To move the forearm of a small teaching robot, a shoulder motor turns this lever, which pushes and pulls a rod; the motor gives 3 N·m steadily and 4 N·m at its peak, and the lever and rod meet at anything from 15° to 150°. Taking the motor axis and the hub's flange face as datum, the steel hub is 26 mm across, with a 12 mm spigot 2.5 mm long and four M3 threads on a 19 mm circle, and the rod's pin, with an M3 thread 4.8 mm long, stands 43 mm from the axis on the hub's side, with the rod's middle 2 mm from that face. The arm's side plate passes 6 mm from the flange face on the other side; round the motor axis its bearing, 14 mm across, stands 1 mm nearer. The motor's 8 mm shaft comes through that bearing and the lever into the hub, with a 10 mm spacer round it as far as the spigot, and 2,000 levers are needed a year.

The lever has to fit a 6 mm gap, only 5 mm at the bearing, and carry 4 N·m without slop. A flat plate does that, so it is laser-cut from 4 mm 6061-T6, and the pilot and holes are finished on the mill.

A reamed 12 mm bore centres it on the hub's spigot. Four countersunk M3 screws hold it, with their heads flush, so 2 mm stays free to the side plate and 1 mm to its bearing; button heads 1.65 mm high would leave only 0.35 mm to the plate. The pin's thread goes right through the 4 mm, and its tip still clears the side plate by 1.2 mm.

The outline is drawn tight round two circles, 14.5 mm in radius at the hub and 7.5 mm at the pin. At 15° the rod's force reaches 4 / (0.043 × sin 15°) = 360 N. It acts 4 mm off the plate's middle, so just inside the pin, where the lever is about 18 mm wide, bending and pull together make about 38 MPa, far below what the alloy bears.

The model, in build123d:

```python
"""Crank, about the motor axis: the hub's flange bears on z = 4, and z = 0 faces the side plate."""

import math
from typing import NamedTuple
from build123d import *

CRANK_LENGTH = 43  # motor axis to the rod's pin
PITCH = {2: 0.4, 2.5: 0.45, 3: 0.5, 4: 0.7}
CLEAR = {2.5: 2.9, 3: 3.4}
SINK = {2.5: 5.6, 3: 6.72}  # ISO 10642 heads
LEAD_IN = 0.3
DRILL_POINT = 0.3  # height of a 118 degree point, in diameters
RUN_OUT = 2  # pitches of drilled hole under a blind thread
REAM_STOCK, REAM_RUN_OUT = 0.2, 0.6
HUB_D = 26
HUB_PILOT = 12
HUB_BOLTS = 19
CRANK_THICK, CRANK_TIP = 4, 7.5
HIGH = (Align.CENTER, Align.CENTER, Align.MAX)
UP = (0, 0, 1)


def cos(degrees):
    return math.cos(math.radians(degrees))


def polar(radius, degrees):
    return radius * cos(degrees), radius * cos(degrees - 90)


def bolt_circle(d, count, first, z=0, centre=(0, 0)):
    return [(centre[0] + x, centre[1] + y, z) for x, y in (polar(d / 2, first + 360 * k / count) for k in range(count))]


def lever(*eyes):
    """The outline drawn tight round circles (x, y, radius), given anticlockwise."""
    turns = [math.degrees(math.atan2(b[1] - a[1], b[0] - a[0]) - math.acos((a[2] - b[2]) / math.dist(a[:2], b[:2]))) for a, b in zip(eyes, eyes[1:] + eyes[:1])]
    rim = lambda eye, turn: Vector(eye[:2]) + Vector(polar(eye[2], turn))
    with BuildSketch() as sketch:
        with BuildLine():
            for k, eye in enumerate(eyes):
                sweep = (turns[k] - turns[k - 1]) % 360
                ThreePointArc(rim(eye, turns[k - 1]), rim(eye, turns[k] - sweep / 2), rim(eye, turns[k]))
                Line(rim(eye, turns[k]), rim(eyes[(k + 1) % len(eyes)], turns[k]))
        make_face()
    return sketch.sketch


class Holes(NamedTuple):
    """Equal holes: their mouths, the way into the piece, a countersink's diameter, a counterbore's diameter and depth."""

    name: str
    kind: str  # drill, ream or tap
    d: float
    at: list
    along: tuple
    depth: float
    blind: bool = False
    sink: float = 0
    step: tuple = ()
    flat: bool = False  # a flat floor in place of the drill's point
    run_out: float = REAM_RUN_OUT  # drilled beyond a blind reamed hole

    @property
    def core(self):
        return round({"drill": self.d, "ream": round(self.d - REAM_STOCK, 1), "tap": self.d - PITCH.get(self.d, 0)}[self.kind], 2)

    @property
    def core_depth(self):
        return self.depth + self.blind * {"drill": 0, "ream": self.run_out, "tap": RUN_OUT * PITCH.get(self.d, 0)}[self.kind]


def drill(groups):
    """Cuts the holes in the piece that is being built."""
    for h in groups:
        mouths = [Plane(p, z_dir=-Vector(h.along)) for p in h.at]
        with Locations(*mouths):
            Cylinder(h.d / 2, h.depth, align=HIGH, mode=Mode.SUBTRACT)
            if h.core_depth > h.depth:
                Cylinder(h.core / 2, h.core_depth, align=HIGH, mode=Mode.SUBTRACT)
            if h.step:
                Cylinder(h.step[0] / 2, h.step[1], align=HIGH, mode=Mode.SUBTRACT)
            if h.sink:
                Cone(0, h.sink / 2, h.sink / 2, align=HIGH, mode=Mode.SUBTRACT)
        if h.blind and not h.flat:
            with Locations(*[m.offset(-h.core_depth) for m in mouths]):
                Cone(0, h.core / 2, DRILL_POINT * h.core, align=HIGH, mode=Mode.SUBTRACT)


def sunk(name, size, at, along, depth):
    return Holes(name, "drill", CLEAR[size], at, along, depth, sink=SINK[size])


def reamed(name, d, at, along, depth, blind=False):
    return Holes(name, "ream", d, at, along, depth, blind, sink=d + 2 * LEAD_IN)


CRANK_HOLES = [reamed("hub pilot", HUB_PILOT, [(0, 0, 0)], UP, CRANK_THICK), sunk("hub screws", 3, bolt_circle(HUB_BOLTS, 4, 0), UP, CRANK_THICK),
               Holes("rod pin", "tap", 3, [(CRANK_LENGTH, 0, 0)], UP, CRANK_THICK)]

with BuildPart() as crank:
    extrude(lever((0, 0, HUB_D / 2 + 1.5), (CRANK_LENGTH, 0, CRANK_TIP)), CRANK_THICK)
    drill(CRANK_HOLES)

result = crank.part
```
